The inner cover of a panelboard is a shallow steel tray, seen whenever the door is open. We need the piece that closes each long side, 8,000 a year.

Measure outboard from the outer faces of the tray's end tabs, forward from the cover's front face, and lengthwise from the middle.

- Tabs: 4.2 mm tapping screws at ±424.5 mm, 7 mm forward. The end pieces reach ±432 mm.
- Cover: 1.5 mm thick, its edge 0.3 mm inboard. Behind its ends lie the end pieces' floors, down to 3 mm behind the face, with edges 1.7 mm inboard. The cover stops 267 mm below the middle, and from there the lower floor lies bare.
- Door jamb: a flat 16.6 mm forward, from 6 to 21 mm outboard, notched at three hinges from 7 mm outboard. It can sit 3 mm off sideways; don't touch it. With the door open, a hinge strap stands in each notch and moves with the jamb; its bend has a 5 mm outside radius about a point 30.2 mm outboard and 24.6 mm forward. As the door swings, the strap's bow sweeps a 20 mm radius about the hinge pin, 43.5 mm outboard and 17.6 mm forward.
- Brackets: 14.5 mm inboard, behind the cover.

Wiring lies behind, so a finger must find no way past the cover's edge or under the jamb. Handling loads only.

Two gaps have to be closed, one beside the cover and one under the jamb, and a Z section closes both. It is 1.5 mm DC01, punched and bent on the brake: two plain bends, 864 mm long, need no tooling of their own at 8,000 a year. It is painted because it shows.

The inner ledge reaches 10 mm inboard behind the cover, so the 0.3 mm slit at the cover's edge, and the 1.7 mm one beside the bare floor, lead only onto steel. Its front lies 3 mm behind the cover's face, where the end pieces' floors rest on it, and its edge keeps 4.5 mm from the brackets.

The web rises to an outward flange whose top is 16 mm forward, 0.6 mm short of the jamb. The flange runs to 18.5 mm outboard. With the jamb 3 mm off, at least 9 mm of it still lies under the jamb's flat, except at the hinge notches. There the flange's edge stands 9.5 mm from the open door's strap, but 12.1 mm with the jamb 3 mm off outboard, and the 12 mm test finger of IP2X gets through. So the flange as drawn misses the need: it must run to 19.5 mm outboard, which leaves √(13.7² + 8.6²) − 5 = 11.2 mm. With the jamb 3 mm off inboard, the swinging strap then still clears it by 43.5 − 3 − 20 − 19.5 = 1 mm.

The 4.5 mm screw holes are symmetrical about the middle, so one part turned round serves both sides.

CAD program (build123d, mm):

```python
"""Side channel."""

import math
from build123d import *

SIDES = (-1, 1)
M4_CLEAR = 4.5
FACE_Z, FRONT_T = 124, 1.5
FRONT_W = 269  # between the side channels
FRONT_END = 413
CHANNEL_TOP = 140
CHANNEL_OUT = 153
CHANNEL_L, CHANNEL_LEDGE = 864, 10
TAB_Z = 131
TAB_SCREW = 11.5


def formed(start, heading, moves, t):
    """Section of bent sheet along its middle line. A move is a straight length, or (degrees to the left, inside radius)."""
    at, way = Vector(*start), Vector(1, 0).rotate(Axis.Z, heading)
    with BuildSketch() as section:
        with BuildLine():
            left = way.rotate(Axis.Z, 90)
            Line(at - left * t / 2, at + left * t / 2)
            for move in moves:
                skins = [at + left * s * t / 2 for s in SIDES]
                if isinstance(move, tuple):
                    angle, radius = move
                    centre = at + left * math.copysign(radius + t / 2, angle)
                    for p in skins:
                        ThreePointArc(*[centre + (p - centre).rotate(Axis.Z, angle * f) for f in (0, 0.5, 1)])
                    at = centre + (at - centre).rotate(Axis.Z, angle)
                    way, left = way.rotate(Axis.Z, angle), left.rotate(Axis.Z, angle)
                else:
                    for p in skins:
                        Line(p, p + way * move)
                    at += way * move
            Line(at - left * t / 2, at + left * t / 2)
        make_face()
    return section.sketch


def fold_moves(corners, t, radius):
    """Start, heading and moves of a middle line through sharp corners, each bent at one inside radius."""
    legs = list(zip(corners, corners[1:]))
    headings = [math.degrees(math.atan2(b[1] - a[1], b[0] - a[0])) for a, b in legs]
    turns = [(b - a + 180) % 360 - 180 for a, b in zip(headings, headings[1:])]
    setbacks = [0, *((radius + t / 2) * math.tan(math.radians(abs(a) / 2)) for a in turns), 0]
    moves = []
    for i, leg in enumerate(legs):
        moves.append(math.dist(*leg) - setbacks[i] - setbacks[i + 1])
        if i < len(turns):
            moves.append((turns[i], radius))
    return corners[0], headings[0], moves


def folded(corners, t, radius=None):
    """Section of sheet folded through corners of its middle line; the inside radius is one thickness unless given."""
    return formed(*fold_moves(corners, t, radius or t), t)


def along_y(section, y0, y1, mode=Mode.ADD):
    """Extrudes a section drawn in x and z."""
    extrude(Plane.XZ.offset(-y0) * section, y1 - y0, dir=(0, 1, 0), mode=mode)


def span(size, middle=0):
    return middle - size / 2, middle + size / 2


def holes(points, d, zs, plane=Plane.XY, mode=Mode.SUBTRACT):
    """Round holes at points of a plane, between two heights above it."""
    with Locations(*[plane.location * Pos(*p, sum(zs) / 2) for p in points]):
        Cylinder(d / 2, abs(zs[1] - zs[0]), mode=mode)


CHANNEL_FOLD = [(-CHANNEL_LEDGE, -2.5 * FRONT_T), (FRONT_T / 2, -2.5 * FRONT_T), (FRONT_T / 2, CHANNEL_TOP - FACE_Z - FRONT_T / 2),
                (CHANNEL_OUT - FRONT_W / 2, CHANNEL_TOP - FACE_Z - FRONT_T / 2)]
CHANNEL_HOLES = [(s * (FRONT_END + TAB_SCREW), TAB_Z - FACE_Z) for s in SIDES]

with BuildPart() as channel:
    along_y(folded(CHANNEL_FOLD, FRONT_T), *span(CHANNEL_L))
    holes(CHANNEL_HOLES, M4_CLEAR, (0, FRONT_T), Plane.YZ)

result = channel.part
```
